A boat's thruster is screwed up against the hull from outside, into three loose steel nuts on the inside. This part keeps the nuts in place and the water out. Lengths run aft from the first screw, all on one line.
- Hull: flat ASA, 3 mm thick, reached from inside only during building.
- Screws: M5 at 0, 59 and 209. Each ends 5 mm above the hull's inner face.
- Nuts: 14 x 20 x 5 mm, corners 3 mm, long side fore and aft. They must lie on the hull itself, so that the screw clamps it, and must not turn at 2 N m.
- A cable socket with an M20 thread passes up through hull and part at 89. Its 26 mm nut bears on the part's top, no higher than 14 mm above the hull.
- A bulkhead, 3 mm thick, stands across the part at 139. Its notch for the part is 28 mm wide and reaches 12 mm above the hull.
- Water reaches the screw holes at all times, and none may enter.
- 300 a year.

Gaskets round three screws would be three chances to leak, so I use blind pockets with no seal at all. The plate is ABS, solvent-welded to the ASA hull, and water that creeps up a screw ends in a closed cell.

It is cut from 10 mm sheet, and a router sinks the pockets 7 mm deep. That leaves 2 mm over the screw's end and a 3 mm roof. Each pocket is 0.5 mm larger than its nut all round. The nut lies flat on the hull and turns only until its corners touch; at 2 N m two of them press with about 150 N each.

Pads of 36 x 42 mm surround the pockets, which gives 10.5 mm of weld on every side. Towards the socket's 20.5 mm hole 9 mm remains. Between the pads the plate narrows to 22 mm, which leaves 3 mm on each side in the bulkhead's notch, and one piece keeps all the holes in line.

The part in CadQuery (millimetres):

```python
"""Drive plate. Solvent-welded into the hull over the three nuts. Its blind pockets keep them from turning, and shut the screws' holes off from the boat without a seal. y runs aft, with the first screw at 461; z runs up from the welded face."""

import cadquery as cq

BRACKET_SCREW_Y = (461, 520, 670)
DRIVE_SOCKET_Y = 550
DRIVE_SOCKET_D = 20
PLATE_W, PLATE_PAD, PLATE_T = 22, (36, 42), 10
DRIVE_NUT, DRIVE_NUT_R, POCKET_PLAY, POCKET_DEEP = (14, 20, 5), 3, 0.5, 7
DRIVE_SOCKET_HOLE_D = DRIVE_SOCKET_D + 0.5
BRACKET_SCREWS = [(0, y) for y in BRACKET_SCREW_Y]


def rounded_block(width, length, height, radius):
    return (
        cq.Workplane("XY")
        .box(width, length, height, centered=(True, True, False))
        .edges("|Z")
        .fillet(radius)
    )


def drive_nut_pocket(play=0):
    return rounded_block(DRIVE_NUT[0] + 2 * play, DRIVE_NUT[1] + 2 * play, POCKET_DEEP, DRIVE_NUT_R + play)


def drive_plate_blank():
    blank = (
        cq.Workplane("XY")
        .moveTo(0, (BRACKET_SCREW_Y[0] + BRACKET_SCREW_Y[-1]) / 2)
        .rect(PLATE_W, BRACKET_SCREW_Y[-1] - BRACKET_SCREW_Y[0])
        .extrude(PLATE_T)
    )
    pad = rounded_block(*PLATE_PAD, PLATE_T, 8)
    for x, y in [*BRACKET_SCREWS, (0, DRIVE_SOCKET_Y)]:
        blank = blank.union(pad.translate((x, y, 0)))
    socket_hole = (
        cq.Workplane("XY")
        .moveTo(0, DRIVE_SOCKET_Y)
        .circle(DRIVE_SOCKET_HOLE_D / 2)
        .extrude(PLATE_T)
    )
    return blank.cut(socket_hole)


plate = drive_plate_blank()
pocket = drive_nut_pocket(POCKET_PLAY)
for x, y in BRACKET_SCREWS:
    plate = plate.cut(pocket.translate((x, y, 0)))

result = plate
```
